Each bottom roller of a tracked undercarriage turns on a fixed shaft, and 1,500 such shafts are needed a year. Positions count from its middle. The beam's walls, 6 mm thick with 17.5 mm holes, have their inner faces at 94 mm each way. Against each stands an 8 mm saddle whose slot, 24.6 mm wide, must carry the shaft and keep it from turning. Next to each saddle a seal collar with a 28 mm bore is pressed on, from 72.5 to 85.5 mm. Two bronze bushes of 32 mm bore run on the shaft between 21.5 and 72.2 mm each way, in oil; pressing them in closes them by 0.04 mm. The worst load is 23 kN on one roller, and the walls must be drawn against the shaft's ends.

The shaft must be strong in bending and hard where bronze runs on it. It is turned from heat-treated 42CrMo4, then induction-hardened and ground.

Each bush passes on 11.5 kN at 47 mm from the middle, and each saddle holds at 90 mm. The moment is 11.5 × 43 = 495 N m, which gives 156 MPa in the journal. That is far below the steel's yield.

The journal measures 31.9 mm, which leaves 0.06 mm to run in. It ends at 72.5 mm in a shoulder that stops the collar. The seats beyond are 28.05 mm, for a press fit.

At each end two flats, 24 mm apart and 8.5 mm long, enter the saddle's slot and stop the shaft turning. An M16 thread 26 mm deep in each end takes a bolt through the wall. The bolts only clamp; the saddles carry the weight.

The model, in CadQuery:

```python
"""Roller shaft."""

import math
import cadquery as cq

BEAM_HALF = 100
SIDE_T = 6
BEAM_INSIDE = BEAM_HALF - SIDE_T
SADDLE_T = 8
PRESS = 0.05
JOURNAL_PLAY = 0.1
EDGE_BREAK = 0.5
SHAFT_D = 32
SHAFT_SEAT_D = 28
SHAFT_FLATS = 24
COLLAR_FLOOR = 13
COLLAR_SHY = 0.5
SHAFT_SEAT_L = COLLAR_FLOOR + COLLAR_SHY
SHAFT_THREAD_L, SHAFT_HOLE_L = 26, 34  # M16


def half_section(points):
    """A profile of (radius, z) points, to revolve about z."""
    return cq.Workplane("XZ").polyline(points).close()


def drilled_hole(d, length):
    """The profile of a blind hole: its mouth at z = 0, the drill's point of 140 degrees toward -z."""
    return [(0, 0), (d / 2, 0), (d / 2, -length), (0, -length - d / 2 * math.tan(math.radians(20)))]


def tapped_hole(d, pitch, thread_l, hole_l):
    return [(0, 0), (d / 2, 0), (d / 2, -thread_l), ((d - pitch) / 2, -thread_l), *drilled_hole(d - pitch, hole_l)[2:]]


half = BEAM_INSIDE
tail = SADDLE_T

shaft = (
    cq.Workplane("XY")
    .cylinder(2 * (half - tail - SHAFT_SEAT_L), (SHAFT_D - JOURNAL_PLAY) / 2)
    .edges("%CIRCLE")
    .chamfer(EDGE_BREAK)
    .union(cq.Workplane("XY").cylinder(2 * half, (SHAFT_SEAT_D + PRESS) / 2))
)

hole = (
    half_section(tapped_hole(16, 2, SHAFT_THREAD_L, SHAFT_HOLE_L))
    .revolve(360, (0, 0, 0), (0, 1, 0))
    .translate((0, 0, half))
)
shaft = shaft.cut(hole).cut(hole.mirror("XY"))
shaft = shaft.faces("<Z or >Z").edges("%CIRCLE").chamfer(EDGE_BREAK)

flats = (
    cq.Workplane("XY")
    .rarray(SHAFT_FLATS + SHAFT_D, 1, 2, 1)
    .box(SHAFT_D, SHAFT_D, 2 * (tail + COLLAR_SHY))
)
for z in (half, -half):
    shaft = shaft.cut(flats.translate((0, 0, z)))

result = shaft
```
